- Turns with the key of a door lock and holds the door against its foam gasket.
- Datum: the lock's axis and the end of its barrel. The barrel ends in an 8 mm square, 3.5 mm long, with an M5 thread in its middle for a screw and a 15 mm washer.
- The catch lies 18 to 32 mm from the axis and is 30 mm high; its face is level with the barrel's end.
- The box's side wall is 34 mm from the axis.
- A quarter turn, clockwise seen from outside, must draw the door in by 2 mm as it locks.
- Force at the catch: allow 100 N.
- Outdoor box; 300 a year.

The last 2 mm of closing has to come from the cam, so its leading edge is a ramp. It is ground at 12 degrees, rises 2.5 mm over about 12 mm, and leaves a flat of 8 mm to rest on the catch. The ramp begins 13 mm from the axis and leaves the hub at full thickness.

The arm reaches 30 mm, which gives 12 mm on the catch and 4 mm to the side wall. It is 20 mm wide and 4 mm thick, so the screw's washer clamps it before it meets the 3.5 mm square. At the 8.2 mm square hole 11.8 mm of width is left. There 100 N at 24 mm gives 2,400 / 31.5 = 76 MPa, easy for S355.

It is laser-cut, ground, tumbled and zinc plated; paint would rub off the ramp.

CAD program (CadQuery, mm):

```python
"""Lock cam. Its ramp draws the door on to the gasket as it turns behind the catch.

The lock's axis is at x = y = 0. The ramped face, at z = CAM_T, seats on the barrel's end, round the square; z = 0 is the washer's side.
"""

import cadquery as cq

LOCK_SQUARE = 8
CAM_W, CAM_L, CAM_T, CAM_HUB, CAM_RAMP, CAM_ANGLE = 20, 30, 4, 13, 2.5, 12

lead_in = True

part = (
    cq.Workplane("XY")
    .center((CAM_L - CAM_W / 2) / 2, 0)
    .rect(CAM_L + CAM_W / 2, CAM_W)
    .extrude(CAM_T)
    .edges("|Z")
    .fillet(5)
)
part = part.cut(
    cq.Workplane("XY").rect(LOCK_SQUARE + 0.2, LOCK_SQUARE + 0.2).extrude(CAM_T)
)
if lead_in:
    ramp = (
        cq.Workplane("XY")
        .box(CAM_L, 2 * CAM_W, CAM_T, centered=(False, True, False))
        .rotate((0, 0, 0), (1, 0, 0), CAM_ANGLE)
        .translate((CAM_HUB, -CAM_W / 2, CAM_T - CAM_RAMP))
    )
    part = part.cut(ramp)

result = part
```
